On a submersible's bow rack, one support must carry a valve block and an oil compensator above the rack's side plate. Take the compensator's axis as datum, in the side plate's vertical plane. The compensator is a 180 mm drum of 2.2 kg on an M16 stud, facing outboard. The valve block weighs 10 kg with its sensors and reaches 208 mm inboard; it fills 60 to 130 mm forward, from 30 mm below to 200 mm above, and takes two M10 screws 95 mm forward, 120 and 170 mm up. The side plate's top edge rises from 175 mm below at 120 mm forward to 70 mm below at 60 mm aft. Allow double weight for lifting shocks, in sea water. One a year.

The valve block sits above the low front end of the rack's side plate, so the plate is a cranked post: a broad foot lapped onto the rack's side plate, rising forward to a 70 mm wide head behind the block. The lap gives a long weld and puts both plates face to face, with no corner brackets. The foot lies on the side plate's inboard face, so the compensator's drum sits in that plate's plane and clears its sloping top edge by only 0.7 mm. A fillet there would foul the drum: leave that edge unwelded from 10 to 75 mm aft of the datum, and fill the seam with sealant before painting.

The block's overhang governs. Its centre is 104 mm inboard, so doubled weight gives 10 × 9.81 × 2 × 0.104 = 20 N m. Across the 70 mm head, less an 11 mm screw hole, 9.53 mm plate has a section modulus of 890 mm³, and the stress is 23 MPa.

Two 11 mm holes pass the M10 screws from outboard into the block, so they can be reached with the block in place. The compensator's stud screws into a tapped M16 hole on the datum.

The plate is laser-cut from S355, like any flat bracket, then drilled, tapped and painted. Inside corners have 30 mm radii.

The model, in CadQuery:

```python
"""Manifold plate. Drawn as (aft, up), with z inboard; the origin lies 520 mm below the compensator's axis, on the plate's outboard face."""

import cadquery as cq

T_WEB = 9.53
CLEAR = {3: 3.4, 4: 4.5, 5: 5.5, 6: 6.6, 8: 9, 10: 11, 16: 17.5}  # ISO 273 medium
MANIFOLD, MANIFOLD_Y, MANIFOLD_Z, MANIFOLD_BOLTS_Z = (208, 70, 230), -95, 490, (640, 690)
DRUM_Y = 0
DRUM_Z = 520

front, back = MANIFOLD_Y - MANIFOLD[1] / 2, MANIFOLD_Y + MANIFOLD[1] / 2
plate = (
    cq.Workplane("XY")
    .polyline([
        (-40, 365),
        (110, 365),
        (60, DRUM_Z + 40),
        (back, DRUM_Z + 90),
        (back, MANIFOLD_Z + MANIFOLD[2]),
        (front, MANIFOLD_Z + MANIFOLD[2]),
        (front, DRUM_Z + 70),
        (-60, DRUM_Z - 20),
    ])
    .close()
    .extrude(T_WEB)
    .edges("|Z and (not (>Y or <Y))")
    .fillet(30)
    .edges("|Z and (>Y or <Y)")
    .fillet(10)
)
plate = (
    plate.faces(">Z")
    .workplane(origin=(0, 0, 0))
    .pushPoints([(MANIFOLD_Y, z) for z in MANIFOLD_BOLTS_Z])
    .hole(CLEAR[10])
)
plate = (
    plate.faces(">Z")
    .workplane(origin=(0, 0, 0))
    .pushPoints([(DRUM_Y, DRUM_Z)])
    .hole(16)
)

result = plate
```
